Operators must see at a glance which way a blue, translucent switch handle points, whether its lamp is on or off. This part is the mark. It lies flush in the handle's grip, which is polycarbonate and is moulded over it afterwards.

Heights are from the panel face. The grip's front is an arc of 54 mm radius along its length, with its crest at 26 mm on the axis. Its twelve o'clock end stands 14.1 mm from the axis at height 10.3 and leans in by 3 degrees; the edges are rounded 0.4 mm. The grip is about 4.5 mm wide at the waist near the front. Its front wall is 2.1 mm thick, and at least 1 mm of it must stay unbroken beneath the mark to keep water out. Hosing and gloved hands wear at it. 200,000 a year.

White opaque polycarbonate reads against blue with the lamp on, when it blocks the light, and with it off. Being the same resin as the grip, it bonds when the grip is moulded over it. It is therefore the first shot of the two.

The stripe starts 2.2 mm past the axis with a round end, runs along the top to twelve o'clock and turns down the end face to a height of 12 mm. It shows from the front and from above, and covering only one side of the axis it can't be read backwards.

It is 2.9 mm wide at the bottom and narrows slightly forward, as draft for a straight pull. The outer faces follow the grip's own surface. The thickness is an even 1 mm, which leaves 1.1 mm of the front wall behind it.

The model, in build123d:

```python
"""Pointer. The opaque first shot, by which the position is read against the lit handle."""

from math import radians, tan
from build123d import *

DRAFT = 1
BLADE_Z, FRONT_Z, FRONT_R = 10.3, 26, 54
BLADE_R, BLADE_END_W, BLADE_WAIST_W, BLADE_CORNER = 14.1, 8.6, 6.2, 2.5
BLADE_DRAFT, BLADE_EDGE = 3, 0.4
POINTER_W, POINTER_T, POINTER_Y, POINTER_Z = 2.9, 1, 2.1, 12


def blade_outline(z, wall, radius, corner):
    """The waisted section of the blade at height z, or of its hollow."""
    inset = wall + (z - BLADE_Z) * tan(radians(BLADE_DRAFT))
    hollowing = (BLADE_END_W - BLADE_WAIST_W) / 2
    flank_r = (BLADE_R ** 2 + hollowing ** 2) / (2 * hollowing)
    with BuildSketch(Plane.XY.offset(z)) as outline:
        Circle(radius)
        with PolarLocations(BLADE_WAIST_W / 2 + flank_r, 2):
            Circle(flank_r + inset, mode=Mode.SUBTRACT)
        fillet(outline.vertices(), corner)
    return outline.sketch


def blade_form(low, high, front_z):
    """A loft between two outlines, its front arched from end to end."""
    with BuildPart() as form:
        loft([low, high])
        with BuildSketch(Plane.YZ):
            with Locations((0, FRONT_Z - FRONT_R)):
                Circle(FRONT_R - FRONT_Z + front_z)
        extrude(amount=BLADE_END_W, both=True, mode=Mode.INTERSECT)
        fillet(form.faces().sort_by(Axis.Z)[-1].edges(), BLADE_EDGE)
    return form.part


def blade(inset=0):
    """The grip, its ends and front set in by inset."""
    top = FRONT_Z + 1
    lean = (top - BLADE_Z) * tan(radians(BLADE_DRAFT))
    return blade_form(blade_outline(BLADE_Z, 0, BLADE_R - inset, BLADE_CORNER),
                      blade_outline(top, 0, BLADE_R - inset - lean, BLADE_CORNER - lean), FRONT_Z - inset)


def pointer_room():
    """The stripe over the blade's top and down its face, only part of a wall deep."""
    with BuildPart() as room:
        with BuildSketch(Plane.XY.offset(POINTER_Z)):
            with Locations((0, POINTER_Y + BLADE_R)):
                SlotOverall(2 * BLADE_R, POINTER_W, rotation=90)
        extrude(amount=FRONT_Z, taper=DRAFT / 2)
        add(blade(POINTER_T), mode=Mode.SUBTRACT)
    return room.part


with BuildPart() as pointer:
    add(blade())
    add(pointer_room(), mode=Mode.INTERSECT)

result = pointer.part
```
